Anyone must be able to stop a robotic mower with a slap on its top, wherever the hand lands. Design the button that the hand meets; 20,000 a year, in sun and rain.

Datum: the cover's top face over the middle of its hole, z up, mm. The hole is 40 along x by 79 along y, with corner radius 13.5, in a 2.5 thick cover. The button goes in from below and must not come out upward.

Two sealed switches stand at y ±27. Their plungers end at z −7 and open after 1.5 of 4.5 travel; either one stops the machine. Two coil springs at y ±11, 10.5 outside and 8.9 inside, push up against z 9.5 with 4 N together. Ribs at y ±39, 10 long in x, end the stroke at z −8.5. The button should stand clearly proud of the cover.

The hand may land on an edge, so I do not guide the button. It floats in the hole with 0.5 mm of play all round and rocks. Pressed at one end, it pivots on the far edge of its flange, and the nearer switch still moves about 3.4 mm, well past the 1.5 it needs.

ASA keeps its red in sunlight. The shell is injection moulded and drawn straight up, with a top 2.5 mm thick that stands 12 mm proud of the cover. Its edges slope inward toward the top.

A flange 2 mm wide bears under the cover and holds the button in. The foot lies at z −4.5, so the ribs end the stroke after 4 mm and take the slap, before the plungers run out of travel. Inside, a cross of thin ribs rests on each plunger, and two hollow pegs of 7.6 mm centre the springs.

The model, in build123d:

```python
"""Stop button, drawn where it sits in the mower: the brief's datum lies at x 237, y 0, z 255 here, and y points to the left."""

import math
from functools import cache
from build123d import *

SKIN = 2.5
DOME_Z = 234
TOP_Z = 255
STOP_X = 237
STOP = (39, 78)
STOP_Z = 267
STOP_FLANGE = 2
STOP_SPRING_Y = 11
STOP_SWITCH_Y = 27
PLUNGER_TOP = 14


def tan(degrees):
    return math.tan(math.radians(degrees))


def polar(r, degrees, x=0, y=0):
    return x + r * math.cos(math.radians(degrees)), y + r * math.sin(math.radians(degrees))


def pairs(spots):
    """Each spot (x, y, ...) and its twin on the right."""
    return [(x, side * y, *rest) for x, y, *rest in spots for side in (1, -1)]


def oblong(length, width, r, x=0, y=0):
    return [(x + sx * length / 2, y + sy * width / 2, r) for sx, sy in ((1, 1), (-1, 1), (-1, -1), (1, -1))]


def shifted(corners, by, keep_radii=False):
    """The counter-clockwise outline with each side moved inward by one distance, or by one for each side."""
    by = by if isinstance(by, list) else [by] * len(corners)
    moved = []
    for k, (x, y, r) in enumerate(corners):
        here = Vector(x, y)
        a, b = (here - Vector(corners[k - 1][:2])).normalized(), (Vector(corners[(k + 1) % len(corners)][:2]) - here).normalized()
        turn = a.cross(b).Z
        there = here + (b * by[k - 1] - a * by[k]) / turn
        moved.append((there.X, there.Y, r if keep_radii or not r else max(r - math.copysign(1, turn) * by[k], 0.5)))
    return moved


def outline(corners, z=0):
    """A closed wire of lines and corner arcs."""
    turns = []
    for k, (x, y, r) in enumerate(corners):
        here = Vector(x, y, z)
        a, b = ((Vector(*corners[j % len(corners)][:2], z) - here).normalized() for j in (k - 1, k + 1))
        half = math.radians(a.get_angle(b)) / 2
        turns.append((here + a * r / math.tan(half), here + (a + b).normalized() * (r / math.sin(half) - r), here + b * r / math.tan(half)))
    edges = []
    for (start, middle, end), after in zip(turns, turns[1:] + turns[:1]):
        if (start - end).length > 1e-6:
            edges.append(Edge.make_three_point_arc(start, middle, end))
        edges.append(Edge.make_line(end, after[0]))
    return Wire(edges)


def tiers(corners, steps):
    """A body over an outline; steps are (z, how far the outline is moved inward there)."""
    return Solid.make_loft([outline(shifted(corners, by), z) for z, by in steps], ruled=True)


def drafted(corners, z0, z1, draft=1.0, inset=0.0):
    """The outline at z0, drawn to z1 and narrowing on the way."""
    return tiers(corners, [(z0, inset), (z1, inset + abs(z1 - z0) * tan(draft))])


def post(x, y, z0, z1, d, draft=0.5):
    """A round post, or the pin of a cored hole: d across at its tip z1, growing toward its root z0."""
    at = Plane((x, y, z0), z_dir=(0, 0, z1 - z0))
    if not draft:
        return Solid.make_cylinder(d / 2, abs(z1 - z0), at)
    return Solid.make_cone(d / 2 + abs(z1 - z0) * tan(draft), d / 2, abs(z1 - z0), at)


def fin(a, b, root, tip, thick=1.8):
    """A rib from a to b in plan, thick at its free edge and drafted toward its root."""
    run = Vector(b) - Vector(a)
    at = Location((Vector(a) + Vector(b)) / 2, (0, 0, math.degrees(math.atan2(run.Y, run.X))))
    return drafted(oblong(run.length, thick, 0), tip, root, -0.5).moved(at)


STOP_SWITCHES = pairs([(STOP_X, STOP_SWITCH_Y)])
STOP_PLAN, STOP_FOOT = oblong(*STOP, 13, STOP_X), TOP_Z - SKIN - 2


@cache
def make_stop_button():
    """Nothing guides it but the cover's hole: pressed at an edge, it rocks about the far side of its flange, and still opens a switch."""
    rest, under = TOP_Z - SKIN, STOP_Z - SKIN
    with BuildPart() as button:
        add(tiers(STOP_PLAN, [(STOP_FOOT, 0), (STOP_Z - 4, 0.25), (STOP_Z - 1.2, 1.2), (STOP_Z, 3.5)]))
        add(drafted(STOP_PLAN, STOP_FOOT, rest, 1, -STOP_FLANGE))  # bears under the cover
        add(tiers(STOP_PLAN, [(STOP_FOOT, 2.2), (under - 1.5, 2.6), (under, 4)]), mode=Mode.SUBTRACT)
        for x, y in STOP_SWITCHES:  # a cross presses each plunger
            add([fin(polar(4, turn, x, y), polar(-4, turn, x, y), under + 1, DOME_Z + PLUNGER_TOP, 1.4) for turn in (0, 90)])
        for x, y in pairs([(STOP_X, STOP_SPRING_Y)]):
            add(post(x, y, under + 1, under - 10, 7.6))
            add(post(x, y, under - 10, under, 4.4), mode=Mode.SUBTRACT)
    return button.part


result = make_stop_button()
```
